For 100 robots a year: the seal between a hull's water outlet and the monitor bolted on top of it.

- Two flat DN100 PN16 faces, 220 mm across, with eight M16 bolts on a 180 mm circle, the first 22.5 degrees off the centre line. The lower face is stainless steel, the upper aluminium.
- The water's mouth is 85 mm across below and 86 mm above.
- The layout leaves 2 mm between the faces.
- 8 bar at work, 12 bar on test; fresh water or foam solution.
- The jet's recoil also bends the joint with up to 413 N m.
- The monitor is lowered from above and slid 20 mm sideways onto its seat, by hire-shop staff, and comes off often.

I choose a full-face gasket. A narrow ring inside the bolts would seal as well, but it can shift while the monitor slides over it. With all eight 18 mm holes in it, the first bolts hold this one in place.

EPDM stands water and foam solution, and a flat sheet part needs only a cutting die. It is 218 mm across, 1 mm inside the flanges' rim. The bore is 88.9 mm, so its edge stands about 1.5 mm or more back from both mouths. That keeps it out of the stream only while the sheet is squeezed lightly, by about a twentieth.

At 12 bar the water pushes the faces apart with about 7.4 kN. The recoil adds 4 x 413 / (8 x 0.18) = 1.15 kN on the worst bolt. Eight M16 bolts have plenty in hand.

The sheet is 2 mm thick, the same as the layout's gap; 2.5 mm would be too thick. Solid rubber keeps its volume: closing 291 cm² of it by 0.5 mm would push out 14.5 cm³, but round its edges and the bolts there is room for only about 3 cm³. Either the rest would bulge out, partly into the stream, or the bolts would stop short and the monitor stand high. The 2 mm sheet, closed by 0.1 mm, pushes out only 2.9 cm³. The monitor then sits 0.1 mm lower than in the layout, which does no harm. How far the bolts close so wide a face of solid rubber has to be tried.

CAD program (CadQuery, mm):

```python
"""Flange gasket."""

import cadquery as cq

PIPE_D = 88.9
FLANGE_D = 220
FLANGE_PCD = 180
FLANGE_HOLE = 18
GASKET_T = 2

gasket = (
    cq.Workplane("XY")
    .circle((FLANGE_D - 2) / 2)
    .circle(PIPE_D / 2)
    .extrude(GASKET_T)  # no thicker than the layout's gap: solid rubber has room to close by only 0.1
    .cut(
        cq.Workplane("XY")
        .polarArray(FLANGE_PCD / 2, -22.5, 360, 8)
        .circle(FLANGE_HOLE / 2)
        .extrude(GASKET_T)
    )
)

result = gasket
```
